Carries two limit switches on the inside wall of a valve body.

- Datum: the wall's face and the first of two M5 screws. The second is 25 mm further along. They come through slots in the wall, so that the bar can be set lengthwise, and reach 5.5 mm past its face.
- Switches: each 6.4 mm thick, lying 5 mm above the screws' axis and held from above by two M2 × 12 screws. These stand 3 mm from the wall, at 7.5 and 17 mm for one switch and 50 and 59.5 mm for the other.
- A moving yoke passes 12 mm from the wall.
- The switches' leads meet between them and must be held there.
- Load: only the switches' rollers, a few newtons.
- 400 a year.

With so little load, this can be a piece of 10 × 6 mm aluminium bar, sawn to 70 mm. Its 10 mm height puts the switches 5 mm above the screws' axis. Its 6 mm thickness takes all 5.5 mm of the M5 screws, centres the M2 holes 3 mm from the wall, and leaves 6 mm to the yoke.

The M5 holes are tapped from the side and the M2 holes from above, so no nuts are needed in a narrow space. The holes are drilled in a jig, because their spacing decides where each switch trips; the slots in the wall then move both together.

Between the switches, 32.5 mm from the first screw, two round cuts narrow the bar to a 3 mm waist. A cable tie round the waist cannot slide along, and holds the leads there.

The model, in FreeCAD:

```python
"""Switch bar, modelled about its middle: the wall's face is at y = -3, the first M5 screw at x = -28.5, and the switches lie on top, at z = 5.

YOKE_X, BAR_X, TIE_X and the like are places along the valve, counted from one end of its body.
"""

import FreeCAD as App
import Part
from FreeCAD import Vector

STROKE = 42  # travel of the yoke
YOKE_X = 155
LOBE_L = 12
RAMP_L = 3
SWITCH_HOLE_DX = 4.75
PLUNGER_DX = -2.75
SHUT_ROLLER_X, OPEN_ROLLER_X = YOKE_X + RAMP_L - 1, YOKE_X + LOBE_L - RAMP_L + STROKE - 1
SHUT_SWITCH_X, OPEN_SWITCH_X = SHUT_ROLLER_X - PLUNGER_DX, OPEN_ROLLER_X + PLUNGER_DX
BAR_X, BAR_L, BAR_W, BAR_T, TIE_X, TIE_D, TIE_Y = 176, 70, 6, 10, 180, 8, 5.5
BAR_SCREW_X = 160
BAR_SCREW_DX = 12.5
SIDES = (-1, 1)
BAR_SCREWS = [(BAR_SCREW_X + s * BAR_SCREW_DX, 0) for s in SIDES]
SWITCH_SCREWS = [(x + s * SWITCH_HOLE_DX - BAR_X, 0) for x in (SHUT_SWITCH_X, OPEN_SWITCH_X) for s in SIDES]

bar = Part.makeBox(BAR_L, BAR_W, BAR_T, Vector(-BAR_L / 2, -BAR_W / 2, -BAR_T / 2))
for x, y in SWITCH_SCREWS:
    bar = bar.cut(Part.makeCylinder(2 / 2, BAR_T + 2, Vector(x, y, -BAR_T / 2 - 1)))
for x, z in BAR_SCREWS:
    bar = bar.cut(Part.makeCylinder(5 / 2, BAR_W + 2, Vector(x - BAR_X, -BAR_W / 2 - 1, z), Vector(0, 1, 0)))
for s in SIDES:
    # waist for a cable tie
    bar = bar.cut(Part.makeCylinder(TIE_D / 2, BAR_T + 2, Vector(TIE_X - BAR_X, s * TIE_Y, -BAR_T / 2 - 1)))

result = bar
Part.show(result)
```
